By turning this screw with a key, a fitter sets how fast trapped air leaves an air cylinder's end cushion. Depths run from the cover's side face: a 7.5 mm bore from 3.1 to 8.2 mm, an M5 × 0.5 thread to 15.7 mm, then a 4.5 mm hole to 16.8 mm, where a 2.5 mm orifice begins. Air enters through a 2.5 mm cross drilling centred 14.7 mm deep. A retaining ring with a 6.2 mm opening has its inner face at 1.9 mm and must stop the screw from coming out. A 5.5 × 1 mm O-ring seals it against peaks of 40 bar and holds the setting. The key applies at most 0.35 N m. Two per cylinder make 10,000 a year.

Free-cutting steel lets cone, thread and O-ring groove be turned in one chucking, so the cone meets its orifice squarely. The socket is broached for a 2.5 mm key, and nickel plating protects the surface.

The needle is 15.0 mm long. Its cone tapers from 3.3 to 1.7 mm over 3.2 mm and shuts the 2.5 mm orifice. Three turns, 1.5 mm, open it to 2.5 mm². There the 7.4 mm head meets the retaining ring, whose opening is too small for it.

The O-ring groove is 5.9 mm across, which leaves 0.8 mm for a 1 mm cord: 20% squeeze, enough friction to keep a setting. At 40 bar the air pushes with 4 × 44.2 = 177 N, taken by at least 4.9 mm of thread.

CAD program (OpenSCAD, mm):

```openscad
// Cushion needle: the top of its head is z = 0, its tip points to +Z. Shut, z = 0 lies 3.4 mm below the cover's side face; fully open, 1.9 mm.

$fn = 96;
eps = 0.01;

EDGE = 0.3; // broken edge
NEEDLE_BORE = 7.5;
NEEDLE_THREAD = 5;
NEEDLE_SEAT = 16.8;
ORIFICE_D = 2.5;
CLIP_AT = 1.1;
CLIP_T = 0.8;
NEEDLE_TRAVEL = 1.5;
NEEDLE_HEAD_D = NEEDLE_BORE - 0.1;
NEEDLE_HEAD_L = 4.3;
NEEDLE_SOCKET = 2.55; // for a 2.5 mm key
NEEDLE_SOCKET_L = 2.5; // depth
NEEDLE_PILOT = 2.6;
NEEDLE_PILOT_L = 3;
NEEDLE_GROOVE_D = 5.9;
NEEDLE_GROOVE_W = 1.5;
NEEDLE_GROOVE_AT = 1.8;
NEEDLE_RELIEF_D = 4.2;
NEEDLE_RELIEF_W = 1.1;
NEEDLE_THREAD_END = 11.5;
NEEDLE_STEM_D = 3.3;
NEEDLE_TIP_D = 1.7;
NEEDLE_CONE_L = 3.2;
NEEDLE_SHUT = CLIP_AT + CLIP_T + NEEDLE_TRAVEL;
NEEDLE_L = NEEDLE_SEAT - NEEDLE_SHUT
    + NEEDLE_CONE_L * (ORIFICE_D - NEEDLE_TIP_D) / (NEEDLE_STEM_D - NEEDLE_TIP_D);

// A half section about Z, from [diameter, z] corners.
module half_section(corners) {
    polygon([for (c = corners) [c[0] / 2, c[1]]]);
}

// The half section of a plain ring or groove.
module band(inner, outer, z, width) {
    half_section([[inner, z], [outer, z], [outer, z + width], [inner, z + width]]);
}

// The half section of a cylinder from z = 0 with its top edge broken.
module shank(d, l) {
    half_section([[0, 0], [d, 0], [d, l - EDGE], [d - 2 * EDGE, l], [0, l]]);
}

cone = NEEDLE_L - NEEDLE_CONE_L;

difference() {
    rotate_extrude()
        difference() {
            union() {
                shank(NEEDLE_HEAD_D, NEEDLE_HEAD_L);
                shank(NEEDLE_THREAD, NEEDLE_THREAD_END);
                half_section([[0, 0], [NEEDLE_STEM_D, 0], [NEEDLE_STEM_D, cone],
                              [NEEDLE_TIP_D, NEEDLE_L], [0, NEEDLE_L]]);
            }
            band(NEEDLE_GROOVE_D, NEEDLE_BORE, NEEDLE_GROOVE_AT, NEEDLE_GROOVE_W);
            band(NEEDLE_RELIEF_D, NEEDLE_BORE, NEEDLE_HEAD_L, NEEDLE_RELIEF_W);
        }
    translate([0, 0, -eps])
        cylinder(r = NEEDLE_SOCKET / 2 / cos(30), h = NEEDLE_SOCKET_L + eps, $fn = 6);
    translate([0, 0, -eps])
        cylinder(d = NEEDLE_PILOT, h = NEEDLE_PILOT_L + eps);
}
```
